A hydraulic cylinder closes the outer jaw of a tree grapple through this pin; we need 40 a year. All distances are from the middle of the pin.

The cylinder's eye reaches to ±49 mm and turns on the pin in two bronze bushes, each 36 mm long from the eye's end. Collars with 32 mm bores, welded to the jaw, support the pin from ±53 to ±72, and the 15 mm jaw plates from there to ±87. Beside each plate's bore is a slot 8.3 mm wide and 3.4 mm deep; one of the two takes an 8 × 7 × 14 mm key.

A 54 mm cap, 5 mm thick with an 11 mm hole, closes each end. The caps must not clamp the jaw plates together. The cylinder may push with 93 kN. The pin must turn with the jaw, not in it, and come out for service.

Each bush passes on 46.5 kN at 31 mm from the middle, and the collar's edge takes it at 53 mm. The pin bends with 46.5 kN × 22 mm = 1.02 kN m, which is about 320 MPa in a 32 mm pin. S355 would have hardly any reserve, so I use 42CrMo4, turned, then hardened and ground for the bushes.

The diameter is 31.92 mm, which lets the pin slide out of the jaw by hand. It is 175 mm long and stands 0.5 mm proud of each jaw plate, so the caps tighten on the pin and not on the plates. Each end has an M10 thread 22 mm deep for a cap's bolt.

At one end a keyseat 4 mm deep takes the key, which stands 3 mm out into the plate's slot and turns the pin with the jaw. The seat is open at the end, so the key goes in after the pin.

The model, in CadQuery:

```python
"""Outer rod pin."""

import cadquery as cq

PLATE = 15  # thickness of the jaw plates
RAM_PIN = 32
PIN_PLAY = 0.08
FORK_Y = 53  # both cylinder eyes lie between these faces
COLLAR_L = 19
PIN_TAP = (10, 22)  # thread and depth in the rod pins' ends
PIN_PROUD = 0.5  # so the caps tighten on the pin and not on the jaw
KEY = (8, 7, 14)
KEYSEAT = 4
KEYSEAT_L = KEY[2] + 0.3
OUTER_Y = FORK_Y + COLLAR_L  # inner faces of the outer jaw, which passes outside the other
ROD_PIN_Y = [(-OUTER_Y - PLATE - PIN_PROUD, y + PLATE + PIN_PROUD) for y in (FORK_Y, OUTER_Y)]  # ends of the inner and the outer jaw's pin
ROD_PIN_L = [b - a for a, b in ROD_PIN_Y]


def pin_profile(d, length):
    r, z = (d - PIN_PLAY) / 2, length / 2
    return [(0, -z), (r - 1, -z), (r, 2 - z), (r, z - 2), (r - 1, z), (0, z)]


length = ROD_PIN_L[1]

pin = (
    cq.Workplane("XZ")
    .polyline(pin_profile(RAM_PIN, length))
    .close()
    .revolve(360, (0, 0, 0), (0, 1, 0))
)
for end in ("<Z", ">Z"):
    pin = pin.faces(end).workplane(origin=(0, 0, 0)).hole(*PIN_TAP)

keyseat = (
    cq.Workplane(cq.Plane((RAM_PIN / 2 - KEYSEAT, 0, length / 2), (0, 0, 1), (1, 0, 0)))
    .slot2D(2 * KEYSEAT_L + KEY[0], KEY[0])
    .extrude(KEYSEAT)
)

result = pin.cut(keyseat)
```
